- Eighteen of these hold two coupling flanges together, line them up and carry the drive torque across the joint.
- Measured from the face under the head: first flange to 11.5 mm, gasket to 12 mm, second flange to 23.5 mm, then an M6 x 1 lock nut 6 mm thick.
- The holes are reamed to 6.5 H7 through both flanges. Each has a 45° mouth opening to 7.1 mm.
- Shear at the gasket: 4.6 kN each, reversing, if friction gives no help.
- Clamping force: about 10 kN.
- A 185 mm round body rises 45.5 mm above the flange, its wall 8.5 mm from the bolt's axis, so the tightening tool has to work alongside it.
- Dusty surroundings, up to 80 °C.
- 21,600 a year.

Reversing shear leaves no room for play, so the shank is the locating feature. It is ground to 6.49 mm and zinc plated up to the size of the hole. Across the plain shank, 4.6 kN gives about 140 N/mm².

The full shank runs 21 mm, so it crosses the gasket and reaches 9 mm into the second flange; no thread lies in the shear plane. The M6 thread starts at 22.5 mm, 1 mm before the nut, and the 32 mm length ends 2.5 mm beyond the nut, so that full thread fills its locking part.

The tall body beside the bolt leaves little room for a socket round the head. A 10 mm cylindrical head with a 5 mm hexagon socket takes a slim key from above. The 0.3 mm fillet under the head sits in the hole's widened mouth.

At this number the bolt is cold headed from 23MnB4, thread rolled and tempered to class 10.9.

The model, in CadQuery:

```python
"""Bolt."""

import math

import cadquery as cq

EDGE = 0.5
BOLT_D = 6
BOLT_L = 32
BOLT_HOLE = 6.5  # H7, reamed through both sleeves together
SHANK_D = BOLT_HOLE - 0.01  # ground, and js6 on the hole's size once plated: it centres the sleeves and carries the shear
SHANK_L = 21
HEAD_D, HEAD_H, HEAD_FILLET = 10, 6, 0.3
SOCKET_AF, SOCKET_DEPTH = 5, 3.3

bolt = (
    cq.Workplane("XZ")
    .moveTo(0, -BOLT_L)
    .lineTo(BOLT_D / 2 - EDGE, -BOLT_L)
    .lineTo(BOLT_D / 2, -BOLT_L + EDGE)
    .lineTo(BOLT_D / 2, -SHANK_L - (SHANK_D - BOLT_D) / 2)
    .lineTo(SHANK_D / 2, -SHANK_L)
    .lineTo(SHANK_D / 2, -HEAD_FILLET)
    .tangentArcPoint((HEAD_FILLET, HEAD_FILLET), relative=True)
    .lineTo(HEAD_D / 2, 0)
    .lineTo(HEAD_D / 2, HEAD_H - EDGE)
    .lineTo(HEAD_D / 2 - EDGE, HEAD_H)
    .lineTo(0, HEAD_H)
    .close()
    .revolve(360, (0, 0, 0), (0, 1, 0))
)

socket = (
    cq.Workplane("XY")
    .workplane(offset=HEAD_H)
    .polygon(6, SOCKET_AF / math.cos(math.pi / 6))
    .extrude(-SOCKET_DEPTH)
)

result = bolt.cut(socket)
```
